The box frame of a combat robot, 412 mm wide, needs a member along its top front edge that joins four uprights standing behind it and carries the front edge of the top cover. Measured from the frame's middle and its top front edge, the uprights take M6 bolts at 50 and 147 mm to each side, 15 mm down; the cover takes M3 screws at 25, 75 and 125 mm and M5 screws at 176 mm to each side, all 24 mm back, and the frame's threaded end pieces below take M5 screws at 187 mm, 9 mm back. In a blow each inner upright pushes forward with 1.3 kN while the outer ones hold; one is needed a year, and it must be easy to replace after a hit.

Two faces at right angles are needed, one for the uprights and one for the cover, so stock angle does the job: 6061-T6, 32 x 32 x 3 mm, sawn to 412 mm and drilled in a jig. For one piece a year nothing is cheaper to make or to replace.

The push of 1.3 kN acts 97 mm from the outer bolts and bends the rail with 126 N m. The angle has about 665 mm³ of section left beside an M3 hole, so it sees some 190 MPa of the 240 it bears. A flat strip of 32 x 3 mm has 48 mm³ and would fold.

The front flange has four 6.6 mm holes for the uprights. In the top flange the six M3 holes are tapped straight into the metal: 3 mm of thickness gives a full diameter of thread, and no loose nuts are needed inside the frame. The M5 holes are 5.5 mm clearance holes, since their threads lie in the end pieces below.

CAD program (OpenSCAD, mm):

```openscad
// Front rail. The origin is the middle of its top front edge; y runs down the front flange, and z runs back along the top flange.

$fn = 96;

FRAME_W = 412;
FRAME_H = 250;
RAIL = 32;  // aluminium angle
RAIL_T = 3;
OUTER_X = 147;
INNER_X = 50;
BOLT_Z = 110;
TOP_Z = FRAME_H / 2;
UPRIGHT_XS = [OUTER_X, INNER_X, -INNER_X, -OUTER_X];
CORNER_X = 187;  // screws at the rails' ends; "in" counts from the rail's heel
CORNER_IN = 9;
END_X = 176;
COVER_SCREW_IN = 24;
COVER_SCREW_XS = [-125 : 50 : 125];
CLEAR_5 = 5.5;  // clearance holes by thread size
CLEAR_6 = 6.6;
BOLT_IN = TOP_Z - BOLT_Z;
eps = 0.01;

module face_hole(x, d)
    translate([x, BOLT_IN, -eps])
        cylinder(d = d, h = RAIL_T + 2 * eps);

module top_hole(x, z, d)
    translate([x, -eps, z])
        rotate([-90, 0, 0])
            cylinder(d = d, h = RAIL_T + 2 * eps);

module rail()
    difference() {
        rotate([90, 0, 90])
            linear_extrude(height = FRAME_W, center = true)
                polygon([[0, 0], [RAIL, 0], [RAIL, RAIL_T], [RAIL_T, RAIL_T], [RAIL_T, RAIL], [0, RAIL]]);

        for (x = UPRIGHT_XS)
            face_hole(x, CLEAR_6);

        for (way = [-1, 1]) {
            top_hole(way * CORNER_X, CORNER_IN, CLEAR_5);
            top_hole(way * END_X, COVER_SCREW_IN, CLEAR_5);
        }

        for (x = COVER_SCREW_XS)
            top_hole(x, COVER_SCREW_IN, 3);
    }

rail();
```
